Between the two removable rear panels of an indoor vending kiosk a fixed crosspiece is needed, 300 a year. It closes the gap and holds both panels. From its centre on the cabinet's rear face, the upper panel's edge is 47.5 mm above and the lower panel's 47.5 below. The upper panel's hook, 990 wide, hangs down to 36.5 above centre with its face 20.3 inward. The lower panel's lock cam, 16 wide, turns up in the middle to 37.5 below centre, its face 20.2 inward. Side posts offer seats 20 inward, from 497 to 523 on each side, with pilot holes for 4.2 mm tapping screws at 510.5 out and 31.5 above and below centre.

Both hook and cam want an edge about 20 mm inside the rear face, so the strip is a shallow tray whose upper and lower flanges are 20 deep. The hook drops behind the upper edge with 0.3 of play, the cam turns behind the lower one with 0.2.

The face is 1,042 x 91, which leaves 2 to each panel and to each post. Beyond 495 from the middle it is only 85 high, 3 less at each edge. At the ends the sheet folds in 20 and then turns 15 toward the middle. These lips lie on the posts' seats and have 4.5 holes for the screws. Holes of 10 in the face let screw heads, about 8 across, and the driver through.

Laser-cut 1.5 mm DC01, folded, suits the volume. The upper and lower flanges stop at 495 from the middle, short of the seats.

The model, in FreeCAD:

```python
"""Middle strip, drawn face down about the centre of its outer face: x runs across, y up the cabinet, z inward."""

import FreeCAD as App
import Part
from FreeCAD import Vector

BOTH = (-1, 1)
CLEAR = {3: 3.4, 4: 4.5, 5: 5.5, 6: 6.6, 8: 9, 10: 11}  # clearance holes, by screw
T = 1.5
BACK_HALF = 521
BACK_D = 20
BACK_LIP = 15
BACK_SEAT_X = 497
BACK_SCREW_X = 510.5
BACK_SCREW_IN = 14
UPPER_Z, STRIP_Z, LOWER_Z = (953, 1571), (860, 951), (229, 858)


def holes(d, points, depth):
    """Cylinders for holes of that depth, up from points."""
    return [Part.makeCylinder(d / 2, depth, Vector(*p)) for p in points]


def channel(w, h, length, t=T, lip=0):
    """Channel along y that stands on its web, with lips turned in."""

    def rolled(box, radius):
        edges = [
            e for e in box.Edges
            if abs(e.Vertexes[0].Y - e.Vertexes[-1].Y) > length / 2
            and (lip or e.CenterOfMass.z < h / 2)
        ]
        return box.makeFillet(radius, edges)

    outer = Part.makeBox(w, length, h, Vector(-w / 2, -length / 2, 0))
    inner_h = h - 2 * t if lip else h - t
    inner = Part.makeBox(w - 2 * t, length, inner_h, Vector(t - w / 2, -length / 2, t))
    sheet = rolled(outer, 2 * t).cut(rolled(inner, t))
    if lip:
        sheet = sheet.cut(Part.makeBox(w - 2 * lip, length, h, Vector(lip - w / 2, -length / 2, h / 2)))
    return sheet


def back_screw_heights():
    return [UPPER_Z[1] - BACK_SCREW_IN, LOWER_Z[1] - BACK_SCREW_IN, STRIP_Z[1] - BACK_SCREW_IN, STRIP_Z[0] + BACK_SCREW_IN]


span = STRIP_Z

middle, half = sum(span) / 2, (span[1] - span[0]) / 2
screws = [(s * BACK_SCREW_X, z - middle) for s in BOTH for z in back_screw_heights() if span[0] < z < span[1]]

upright = channel(2 * half, BACK_D, 2 * (BACK_SEAT_X - 2)).rotated(Vector(0, 0, 0), Vector(0, 0, 1), 90)
panel = channel(2 * BACK_HALF, BACK_D, 2 * (half - 2 * T), lip=BACK_LIP)
panel = panel.fuse(upright).removeSplitter()
panel = panel.cut(holes(10, [(x, y, 0) for x, y in screws], T))
panel = panel.cut(holes(CLEAR[4], [(x, y, BACK_D - T) for x, y in screws], T))

result = panel.removeSplitter()
Part.show(result)
```
